This cover hides the steel of a waiter robot's left arm between shoulder and elbow. Sizes in mm: outward from the robot's middle, up from the floor, and fore and aft from the arm's centreline.

- Arm bar: 19 square, lying fore and aft, its axis 177 out and 813 up. M5 threads in its outer wall lie 14 ahead and 14 behind.
- Upright: 19 square, rising from the bar to 1006, leaning inward by 10 degrees.
- Shoulder: a steel lug ends 32 behind the centreline, 129 out and 985 up, with an M4 thread facing the rear.
- Body beside it: its side is 155 out at a height of 800, 139 at 935, 111 at 1010. The two must not rub.
- Forearm: a neck 50 high and 37 wide enters from the front, centred on the bar, to 38 ahead of the centreline.
- Elbow trim: a capped ring of 92, 820 up, with a spigot of 55, 7 deep. Its cap has three legs that reach 11 deep and stand on the cover. It must hide the screws there.
- Guests pull at it with 50 N.
- 300 a year.

A pull at the top would lever the cover off if it were held at the elbow alone, so it is fixed at both ends.

It is moulded in ABS, 2.5 mm thick, open toward the body. The sides lean by 1.5 degrees and the outer edge is rounded at 7 mm. At its root it is 71 mm wide, so that the rear wall just clears the steel lug.

At the elbow a round well, 56 mm across and 11 mm deep, takes the trim's spigot, and the cap's legs stand on its floor. Two bosses of 10 mm run from its floor to the bar, and M5 screws through them press plastic against steel without bending the wall. The trim then covers their heads.

At the shoulder a single hole of 6 mm in the rear wall takes an M4 screw into the lug. Under a washer it allows 1 mm of shift each way.

The inner edge follows the body's side at a distance of 1.5 mm. A notch in the front wall lets the forearm's neck in.

CAD program (build123d, mm):

```python
"""Left upper arm, drawn as the right one and then mirrored.

The origin lies on the floor, under the robot's middle. The front is -x, the left is -y, and the arm's centreline lies at x = 126.
"""

import math
from functools import cache
from build123d import *

SIDES = (-1, 1)  # left, right
PLATE = 4.76
HEAVY = 6.35
TUBE = 19.05
BEAM = 25.4
COVER_WALL = 2.5
DRAFT = 1.5
LEAN = math.tan(math.radians(DRAFT))
CLEAR = {3: 3.4, 4: 4.5, 5: 5.5, 6: 6.6, 8: 9}
TORSO_SEAM = 100
TORSO = (TORSO_SEAM, (
    (620, -122, 221, 145, 2.15, 3), (665, -106, 245, 151, 2.15, 3), (710, -89, 261, 154, 2.15, 3),
    (755, -71, 270, 155, 2.15, 3), (800, -53, 273, 155, 2.2, 2.95), (845, -36, 271, 153, 2.25, 2.9),
    (890, -20, 263, 148, 2.3, 2.85), (935, -5, 251, 139, 2.3, 2.75), (975, 8, 236, 126, 2.3, 2.6),
    (1010, 20, 219, 111, 2.3, 2.4), (1040, 31, 200, 93, 2.25, 2.2), (1066, 42, 181, 72, 2.2, 2),
    (1082, 49, 168, 57, 2.15, 1.9)))
SHELL_HOLE = 6
WASHER = (12, 4.3, 1.6)
TOP_PLATE_Z = 967
BEAM_Z = TOP_PLATE_Z + PLATE + BEAM / 2
ARM_X, ARM_Y, ARM_Z, ARM_SPLAY = 126, 177, 813, 10
ELBOW_Z, ELBOW_R, ELBOW_Y, ELBOW_WELL, ELBOW_WELL_Y, ELBOW_SCREWS = 820, 43, 206, 28, 195, 14
UPPER_ARM_W, UPPER_ARM_TOP, UPPER_ARM_R = 68, 1035, 7
UPPER_ARM_ROOT, UPPER_ARM_ROOT_W = 90, UPPER_ARM_W + 3  # the y from which its sides lean in, and its width there
UPPER_ARM_FACE = ((200, 780), (184, 945), (162, 1045))  # y and z on its outer face
SHOULDER_AT = (BEAM_Z - ARM_Z + (TUBE / 2 + PLATE + HEAVY) * math.sin(math.radians(ARM_SPLAY))) / math.cos(math.radians(ARM_SPLAY))
FOREARM_TO = 64
FOREARM_NECK_R = 25
FOREARM_FLAT = 0.74


def outline(corners):
    """A face through corners (u, v) or (u, v, radius)."""
    points, ends, edges = [Vector(c[0], c[1]) for c in corners], [], []
    for k, (p, c) in enumerate(zip(points, corners)):
        a, b = (points[k - 1] - p).normalized(), (points[(k + 1) % len(points)] - p).normalized()
        r, half = (c[2] if len(c) > 2 else 0), math.radians(a.get_angle(b)) / 2
        ends.append((p + a * (r / math.tan(half)), p + (a + b).normalized() * (r / math.sin(half) - r), p + b * (r / math.tan(half))) if r else (p, None, p))
    for (a, mid, b), (c, _, _) in zip(ends, ends[1:] + ends[:1]):
        edges += ([] if mid is None else [Edge.make_three_point_arc(a, mid, b)]) + ([Edge.make_line(b, c)] if (c - b).length > 1e-6 else [])
    face = Face(Wire(edges))
    return face if face.normal_at().Z > 0 else -face


def prism(face, plane, start, end):
    """A flat face laid on a plane, and drawn out from start to end along its normal."""
    return Solid.extrude(plane.offset(start).location * face, plane.z_dir * (end - start))


def rod(d, start, way, length, taper=0):
    """A cylinder, or a cone that narrows by that angle a side."""
    plane = Plane(start, z_dir=way)
    return Solid.make_cone(d / 2, d / 2 - length * math.tan(math.radians(taper)), length, plane) if taper else Solid.make_cylinder(d / 2, length, plane)


def girth(seam, row, turn):
    """A point on a level section. Both halves lean in from the seam by the draft."""
    z, front, rear, half, full_front, full_rear = row
    c, s = math.cos(turn), math.sin(turn)
    n, deep = (full_front, seam - front) if c < 0 else (full_rear, rear - seam)
    k = (abs(c) ** n + abs(s) ** n) ** (-1 / n)
    return Vector(seam + deep * k * c, k * s * (half - LEAN * deep * k * abs(c)), z)


def half_section(form, i, way, inset, count=24):
    """The front (-1) or rear (1) half of a row's section, that far under the skin."""
    (seam, rows), points = form, []
    for j in range(count + 1):
        turn = math.pi / 2 - way * math.pi * j / count
        up = girth(seam, rows[min(i + 1, len(rows) - 1)], turn) - girth(seam, rows[max(i - 1, 0)], turn)
        out = (girth(seam, rows[i], turn + 0.01) - girth(seam, rows[i], turn - 0.01)).cross(up).normalized()
        points.append(girth(seam, rows[i], turn) - Vector(out.X * (0 < j < count), out.Y, 0) * (inset / (out.X ** 2 + out.Y ** 2)))
    return Edge.make_spline(points, parameters=list(range(count + 1)))


@cache
def lofted(form, inset=0):
    return Solid.make_loft([Wire([half_section(form, i, way, inset) for way in SIDES]) for i in range(len(form[1]))])


def across(y):
    """The plane at that y whose u is x, whose v is z, and whose normal points to -y."""
    return Plane.XZ.offset(-y)


def elbow_well(inset=0):
    return rod(2 * (ELBOW_WELL + inset), (ARM_X, ELBOW_Y, ELBOW_Z), (0, -1, 0), ELBOW_Y - ELBOW_WELL_Y + inset, 1)


@cache
def upper_arm_body(inset=0):
    root = UPPER_ARM_ROOT
    with BuildPart() as body:
        with BuildSketch(across(root)):
            with Locations((ARM_X, (UPPER_ARM_TOP - UPPER_ARM_W / 2 + ELBOW_Z) / 2)):
                SlotCenterToCenter(UPPER_ARM_TOP - UPPER_ARM_W / 2 - ELBOW_Z, UPPER_ARM_ROOT_W - 2 * inset, rotation=90)
        extrude(amount=120, dir=(0, 1, 0), taper=DRAFT)
        arc = Edge.make_three_point_arc(*(Vector(0, y, z) for y, z in UPPER_ARM_FACE))
        add(rod(2 * (arc.radius - inset), arc.arc_center, (1, 0, 0), 300).rotate(Axis(arc.arc_center, (1, 0, 0)), 180), mode=Mode.INTERSECT)
        fillet(body.faces().sort_by(Axis.Y)[-1].edges(), UPPER_ARM_R - inset)
        add(rod(2 * (ELBOW_R - inset + (ELBOW_Y - root) * LEAN), (ARM_X, root, ELBOW_Z), (0, 1, 0), ELBOW_Y - inset - root, DRAFT))
        add(elbow_well(inset), mode=Mode.SUBTRACT)
    return body.part.solid()


@cache
def upper_arm_moulding():
    bar_face, neck = ARM_Y + TUBE / 2, FOREARM_NECK_R + 0.5
    with BuildPart() as cover:
        add(upper_arm_body())
        add(upper_arm_body(COVER_WALL), mode=Mode.SUBTRACT)
        add(lofted(TORSO, -1.5), mode=Mode.SUBTRACT)
        for s in SIDES:  # screw bosses under the cap
            add(rod(10, (ARM_X + s * ELBOW_SCREWS, ELBOW_WELL_Y - 1, ARM_Z), (0, -1, 0), ELBOW_WELL_Y - 1 - bar_face, 1))
            add(rod(CLEAR[5], (ARM_X + s * ELBOW_SCREWS, ELBOW_Y, ARM_Z), (0, -1, 0), 30), mode=Mode.SUBTRACT)
        top = ARM_Y + neck * FOREARM_FLAT
        notch = [(130, ARM_Z - neck - 2), (top, ARM_Z - neck, 16), (top, ARM_Z + neck, 16), (130, ARM_Z + neck + 2)]
        add(prism(outline(notch), Plane.YZ, FOREARM_TO, ARM_X - ELBOW_WELL - 4), mode=Mode.SUBTRACT)
    return cover.part


def upper_arm_seat(s=1):
    """On the cover's rear wall, in line with the thread in the steel lug."""
    _, y, z = shoulder_place(1, PLATE + HEAVY / 2).position
    return Plane((ARM_X + UPPER_ARM_ROOT_W / 2 - LEAN * (y - WASHER[0] / 2 - UPPER_ARM_ROOT), s * y, z), z_dir=(1, 0, 0))


def upper_arm_holes():
    """Drilled after moulding."""
    return [(SHELL_HOLE, upper_arm_seat())]


@cache
def make_right_upper_arm():
    with BuildPart() as cover:
        add(upper_arm_moulding())
        add([rod(d, plane.origin - plane.z_dir * 5, plane.z_dir, 10) for d, plane in upper_arm_holes()], mode=Mode.SUBTRACT)
    return cover.part


def arm_place(s):
    """At the elbow, with z up along the arm's upright and y outward."""
    return Pos(ARM_X, s * ARM_Y, ARM_Z) * Rot(s * ARM_SPLAY, 0, 0) * Rot(0, 0, 90 - 90 * s)


def shoulder_place(s, depth):
    """On the shoulder's axis, that far inside the upright's inner face, with z pointing outward."""
    return arm_place(s) * Pos(0, -TUBE / 2 - depth, SHOULDER_AT) * Rot(-90, 0, 0)


piece = make_right_upper_arm()

with BuildPart() as other:
    add(piece)
    mirror(about=Plane.XZ, mode=Mode.REPLACE)

result = other.part
```
